- Keeps chips and dust off the greased wedge in the middle of a three-jaw gripper.
- Sizes are from the gripper's axis and its front face.
- Housing: a round recess, Ø45 and 1.5 deep. Three M3 button-head screws on a Ø36 circle, at 60°, 180° and 300°.
- Jaws at 0°, 120° and 240° stand up through it. Each is 11.9 wide, starts at radius 14 when shut, and slides 8.1 outward.
- A step on each jaw passes 2 below the front face; the wedge comes up to 2.3 below it when the jaws are open, and its top reaches out to radius 14.3.
- No load but stray knocks; oil mist.
- It comes off for service. 500 a year.

A flat plate does this job, and at 500 a year laser cutting needs no tool. I use 304 stainless sheet, which needs no coating in oil mist.

The sheet is 1.5 mm thick, so it lies flush in the recess. It still clears the jaws' steps by 0.5 mm and the wedge by 0.8 mm. The outline is Ø44.2, which drops into the recess by hand.

Three slots, 13.2 mm wide, run out through the rim from radius 13.4. They leave about 0.6 mm round each shut jaw, so the jaws never touch the plate. The Ø3.6 holes give the M3 screws room for small errors in position.

One weak spot stays. As the jaws open, their steps close nearly all of each slot from below, but at full opening the inner 0.9 mm lies over the wedge, and fine chips can get in. The plate can't reach further out, because the shut jaw needs that room. To close the gap, the jaw must change: cut its inner face back by 1.3 mm, from the step to 0.5 above the front face, and start the slots at radius 14.7. The plate then covers the wedge even if it sits 0.3 mm off centre, and it goes on and off with the jaws open.

Until then, wipe the wedge and grease it afresh whenever the cover is off. The shut jaws hide it, so air must hold them open against the gripper's springs, which snap them shut if the air fails. Use a brush, and keep your fingers out from between the jaws.

CAD program (OpenSCAD, mm):

```openscad
// Front cover. Origin: on the gripper's axis, in the plate's underside, 1.5 below the front face; z points out of the gripper.

$fn = 192;

JAW_ANGLES = [0, 120, 240];  // the three jaws
SLOT_W = 12;
PAD_X = 14;
COVER_D = 45;
COVER_T = 1.5;
COVER_PLAY = 0.8;
COVER_GAP = 0.6;
COVER_HOLE = 3.6;
COVER_PCD = 36;
COVER_ANGLES = [for (a = JAW_ANGLES) a + 60];

module cover() {
    slot_w = SLOT_W + 2 * COVER_GAP;

    linear_extrude(height = COVER_T)
        difference() {
            circle(d = COVER_D - COVER_PLAY);
            for (a = JAW_ANGLES)
                rotate(a)
                    translate([PAD_X - COVER_GAP, -slot_w / 2])
                        square([COVER_D, slot_w]);
            for (a = COVER_ANGLES)
                rotate(a)
                    translate([COVER_PCD / 2, 0])
                        circle(d = COVER_HOLE);
        }
}

cover();
```
